A servo motor reads its rotor angle from a small magnet on the rear end of the shaft. This part carries that magnet.

- The steel shaft ends in a tail 5.95 mm in diameter and 3 mm long, in front of a shoulder about 9.4 mm across.
- The magnet is a disc, 5.95 x 2.5 mm, magnetised across.
- The sensor board's face is 8.5 mm from the shoulder. Its chip stands about 1 mm high and wants the magnet about 1 mm away.
- The part turns inside a fixed 16.9 mm hole, at 3,820 rpm.
- Steel close behind the magnet weakens its field at the chip.
- 3,000 are needed a year.

The chip's top is 7.5 mm from the shoulder and wants 1 mm of air, so the magnet's face belongs at 6.5 mm. A plain sleeve 6.5 mm long does that by itself: one end stops on the shoulder and the magnet sits flush in the other. Tail and magnet take up 3 + 2.5 mm, which leaves a 1 mm gap between steel and magnet.

One 6 mm bore serves both, with a film of glue around each. The outside is 9 mm, for a 1.5 mm wall that lands fully on the shoulder and runs well clear of the fixed hole. Aluminium is non-magnetic and light, and the sleeve is turned from bar in one go. With 0.3 mm chamfers at both ends it has no wrong way round.

The part in CadQuery (millimetres):

```python
"""Magnet holder. A sleeve that is glued over the shaft's end; the magnet sits flush in its mouth, clear of the steel that would draw off its field."""

import cadquery as cq

TAIL_D = 6
HOLDER_D = 9
HOLDER_L = 6.5

outside = HOLDER_D
bore = TAIL_D
height = HOLDER_L
chamfer = 0.3

result = (
    cq.Workplane("XY")
    .circle(outside / 2)
    .circle(bore / 2)
    .extrude(height)
    .edges("%CIRCLE")
    .chamfer(chamfer)
)
```
